The lower end of a vertical ball screw needs guiding between two column beams. The screw hangs from above, so this end floats: no axial load, and 200 N sideways at most. Three a year.

Datum is the plane of the columns' front faces, midway between them. The columns' inner faces are 195 to each side, and they reach 110 back. The screw's axis lies in the datum plane, 115 to one side. It runs in a 6004 bearing, 42 outside and 12 wide, which must be free to slide in its seat. On each column is a cleat with two M8 threads in its underside, 22 from the column's face, at 40 and 70 behind the datum.

A lift plate passes 55 in front of the datum. The screw's line is set on assembly, so leave the fitter some adjustment.

The bearing sits on the front edge of the space between the columns, so a plain rectangle would cut its seat in half. I add a nose that reaches 35 mm forward around it. That leaves 14 mm of metal in front of the 42 mm bore and 20 mm to the passing lift plate.

The piece is laser-cut from S235, 15 mm thick, so the 12 mm bearing is supported over its full width. The laser gives the outline. The seat is bored to H7, with a lead-in below where the bearing enters, and it goes right through so that the bearing can slide as the screw grows.

At 389 mm long, the rib has 0.5 mm of gap to each column and drops in without spreading them. Four 9 mm holes for M8 give the fitter half a millimetre each way to centre the bearing on the screw. The side load of 200 N doesn't settle any size. Edges are broken and the piece is zinc-plated before the seat is bored: 8 µm of zinc on the wall would make the bore 16 µm smaller, where H7 allows only 25 µm in all, and the bearing could stick. The bare seat is greased.

The model, in FreeCAD:

```python
"""Foot rib."""

import FreeCAD as App
import Part
from FreeCAD import Vector

BOTH = (-1, 1)
CLEARANCE = {5: 5.5, 6: 6.6, 8: 9}
LEAD_IN = 0.5
RIB = 15
CORNER_R = 4
FIT_GAP = 0.5  # at each end of a plate between two beams
BEAM = 110
HALF = BEAM / 2
CLEAT_TAP_H, CLEAT_TAP = 22, 15
GAUGE = 500
INNER = GAUGE / 2 - HALF
RIB_NOSE = 35
Z_SCREW_Y = 115
FLOAT_D = 42


def four(size, z=0, x=0, y=0):
    return [Vector(x + a * size[0] / 2, y + b * size[1] / 2, z) for a in BOTH for b in BOTH]


RIB_HOLES = four((2 * CLEAT_TAP, 2 * (INNER - CLEAT_TAP_H)), x=HALF)


def drilled(shape, points, d, depth):
    return shape.cut([Part.makeCylinder(d / 2, depth, p) for p in points])


def seat(shape, point, d, depth):
    """An H7 bore with its lead-in."""
    bore = Part.makeCylinder(d / 2, depth, point)
    lead_in = Part.makeCone(d / 2 + LEAD_IN, d / 2 - LEAD_IN, 2 * LEAD_IN, point)
    return shape.cut(bore).cut(lead_in)


def plate(corners, thickness, radius=CORNER_R):
    points = [Vector(x, y, 0) for x, y in corners]
    outline = Part.Face(Part.makePolygon(points + points[:1]))
    solid = outline.extrude(Vector(0, 0, thickness))
    uprights = [e for e in solid.Edges if e.BoundBox.ZLength > thickness / 2]
    return solid.makeFillet(radius, uprights)


edge = INNER - FIT_GAP
nose = [(0, Z_SCREW_Y + 2 * RIB_NOSE), (-RIB_NOSE, Z_SCREW_Y + RIB_NOSE), (-RIB_NOSE, Z_SCREW_Y - RIB_NOSE), (0, Z_SCREW_Y - 2 * RIB_NOSE)]
p = plate([(0, -edge), (BEAM, -edge), (BEAM, edge), (0, edge), *nose], RIB)
p = drilled(p, RIB_HOLES, CLEARANCE[8], RIB)
p = seat(p, Vector(0, Z_SCREW_Y, 0), FLOAT_D, RIB)

result = p
Part.show(result)
```
